At the top of each lift column in a patient-lifting frame, a ball screw hangs from a bearing unit, and this part holds that unit up. The screw's axis is 62 mm ahead of the column's middle; the unit sits on top with a 40 mm pilot and four M5 holes on a 50 circle, and pulls down with 0.8 kN in use and 2 kN at the lift's peak. The 20 mm screw arrives from the column's outer side with its nut and pulley already on. Support comes from below: an aluminium upright from 109 to 47 behind the middle, and a flat bar from 116 to 124 ahead. A 60 mm wide tie to the other column lies across the middle, and skins close the front and rear, 260 apart. A 20 mm buffer post below, 21 ahead and 17.5 outward, pushes up with 2 kN. Yearly need: 200.

Because the screw can't be threaded through from above or below, the plate is open at the side: a 22 mm slot runs from its outer edge into the 40.4 mm pilot bore. This leaves a single web of 11.8 mm beside the bore, so the bearing unit's housing, bolted across the slot, has to bridge it. That spot deserves a load test at 2 kN.

The plate is 260 x 64 x 12, laser-cut from 6061 so that it can be welded to the upright, the buffer post and the front bar, which props it beyond the screw. The threads are made after welding, when the column has its final shape: four M5 for the bearing unit, two M8 at 14 mm either side of the middle for the tie, and one M4 in each end for the skins. Turned over, the same plate fits the other column.

The model, in CadQuery:

```python
"""Column head."""

import cadquery as cq

PLATE_T = 12
COLUMN_X = 134
RIM_T = 4
INSIDE_X = COLUMN_X - RIM_T
PLATE_Y = 32
TIE_BOLTS = [(-14, 0), (14, 0)]
SCREW_X = 62
SUPPORT_PCD = 50

plate = cq.Workplane("XY").box(2 * INSIDE_X, 2 * PLATE_Y, PLATE_T).edges("|Z").fillet(4)

plate = (
    plate.faces(">Z")
    .workplane(origin=(SCREW_X, 0, 0))
    .hole(40.4)  # FK15: pilot 40, four M5 on 50
    .moveTo(0, -PLATE_Y / 2)
    .rect(22, PLATE_Y)
    .cutThruAll()  # the screw comes in from the side
    .polarArray(SUPPORT_PCD / 2, 45, 360, 4)
    .hole(5)
)

plate = plate.faces(">Z").workplane(origin=(0, 0, 0)).pushPoints(TIE_BOLTS).hole(8)

# rim threads
for side in ("<X", ">X"):
    plate = plate.faces(side).workplane(origin=(0, 0, 0)).hole(4, 10)

result = plate
```
